An optical encoder at the back of a servo motor reads a glass disc on the shaft. Its fixed parts need one carrier that also keeps dust off the disc. Heights are from the housing's seat.

- Housing: 12.4 mm bore, which centres the carrier, and two M2 threads on a 25.6 mm circle at 0 and 180 degrees. The 6 mm shaft passes through.
- Disc: 20 mm across, from 8.4 to 9.4, on a hub 12.4 mm across that starts at 6.9.
- LED: can 4.7 mm, rim 5.4 mm, standing square to the disc 8.3 mm from the axis at 270 degrees. Its two legs, 2.54 mm apart, lead outward.
- Circuit board: 31 mm across, underside at 11.1, with two 1.25 mm locating holes 13.4 mm from the axis at 115 and 290 degrees. The M2 screws pass through board and carrier.
- Room: 32 mm across.
- Needed: 100,000 a year.

Lamp and board have to line up with the disc without adjustment, so one moulding, centred in the housing, locates both. PBT-GF30 holds its size when warm, and the shape draws straight from the mould.

A lip 12.2 mm across enters the housing's bore. Three small ribs on it stand 0.02 mm over the bore's radius and crush as it goes in, which centres the base without a tight tolerance.

The floor is 1.4 mm thick and the wall round it about the same. The wall rises to the board and closes the disc in against dust. Two posts in it take the screws, and two 1.2 mm dowels locate the board.

The LED's rim stands on a ledge 1 mm above the floor, inside a 5.5 mm collar, which keeps the beam square to the disc. Below the ledge there is room for the legs, and the collar is open on the outer side to let them out.

CAD program (CadQuery, mm):

```python
"""Encoder base. Floor, dust ring, screw posts, the board's dowels and the seat of the LED in one moulding."""

from math import cos, radians, sin, tan
import cadquery as cq

LEAD_IN = 0.3
MOULD_DRAFT = 0.7
M2_CLOSE = 2.2
SHIELD_BORE = 12.4
BASE_D, BASE_H, BASE_WALL, BASE_LIP_D, BASE_LIP_H, BASE_BORE = 30.4, 11.1, 1.4, 12.2, 1.2, 8.4
CRUSH_R, CRUSH = 0.5, 0.02  # three ribs on the lip centre the base in the housing's bore
BASE_PCD = 25.6
BASE_POST_D = 4.4
DOWEL_R = 13.4
DOWEL_ANGLES = (115, 290)
DOWEL_D = 1.2
DOWEL_H = 1.5
DOWEL_BOSS_D = 2.6
TRACK_R = 8.3
LED_D = 4.7
LED_RIM_D = 5.4
LED_LIFT = 1
LED_LEG = 0.45
LED_PITCH = 2.54
LED_SEAT_D = 7.4
LED_SEAT_H = 2.5
LED_PLAY = 0.1


def slope(degrees):
    return tan(radians(degrees))


def polar(radius, degrees):
    return radius * cos(radians(degrees)), radius * sin(radians(degrees))


BASE_HOLES = [polar(BASE_PCD / 2, a) for a in (0, 180)]
DOWELS = [polar(DOWEL_R, a) for a in DOWEL_ANGLES]

depth = BASE_H - BASE_WALL
draft = depth * slope(MOULD_DRAFT)


def post(radius, diameter, angle):
    """A drafted post that runs outward into the wall."""
    return (
        cq.Workplane("XY", origin=(radius + diameter / 2, 0, BASE_WALL))
        .slot2D(2 * diameter + 2 * draft, diameter + 2 * draft)
        .workplane(offset=depth)
        .slot2D(2 * diameter, diameter)
        .loft(ruled=True)
        .rotate((0, 0, 0), (0, 0, 1), angle)
    )


pocket = (
    cq.Workplane("XY", origin=(0, 0, BASE_WALL))
    .circle(BASE_D / 2 - BASE_WALL - draft)
    .workplane(offset=depth)
    .circle(BASE_D / 2 - BASE_WALL)
    .loft(ruled=True)
)
for a in (0, 180):
    pocket = pocket.cut(post(BASE_PCD / 2, BASE_POST_D, a))
for a in DOWEL_ANGLES:
    pocket = pocket.cut(post(DOWEL_R, DOWEL_BOSS_D, a))

dowels = (
    cq.Workplane("XY", origin=(0, 0, BASE_H))
    .pushPoints(DOWELS)
    .circle(DOWEL_D / 2)
    .extrude(DOWEL_H)
)
base = (
    cq.Workplane("XY")
    .circle(BASE_D / 2)
    .extrude(BASE_H, taper=MOULD_DRAFT)
    .cut(pocket)
    .union(dowels)
    .faces(">Z")
    .edges()
    .chamfer(LEAD_IN)
)

# the LED's rim stands on a ledge, square to the disc
led_plane = cq.Workplane("XY", origin=(0, -TRACK_R, BASE_WALL))
ledge = led_plane.circle(LED_SEAT_D / 2).circle(LED_D / 2 - LEAD_IN).extrude(LED_LIFT)
seat = led_plane.circle(LED_SEAT_D / 2).circle((LED_RIM_D + LED_PLAY) / 2).extrude(LED_SEAT_H)
legs = cq.Workplane("XY", origin=(0, -TRACK_R - LED_SEAT_D, BASE_WALL)).box(
    LED_PITCH + 2 * LED_LEG, LED_SEAT_D, LED_SEAT_H, centered=(True, False, False)
)
base = base.union(seat.union(ledge).cut(legs))

lip = cq.Workplane("XY").circle(BASE_LIP_D / 2).extrude(-BASE_LIP_H)
ribs = (
    cq.Workplane("XY")
    .polarArray(SHIELD_BORE / 2 + CRUSH - CRUSH_R, 90, 360, 3)
    .circle(CRUSH_R)
    .extrude(-BASE_LIP_H)
)
bore = cq.Workplane("XY", origin=(0, 0, -BASE_LIP_H)).circle(BASE_BORE / 2).extrude(BASE_LIP_H + BASE_H)
screw_hole = cq.Solid.makeCone(M2_CLOSE / 2, M2_CLOSE / 2 + BASE_H * slope(MOULD_DRAFT), BASE_H)
base = (
    base.union(lip.union(ribs))
    .cut(bore)
    .cut(cq.Workplane("XY").pushPoints(BASE_HOLES).eachpoint(screw_hole))
)

result = base
```
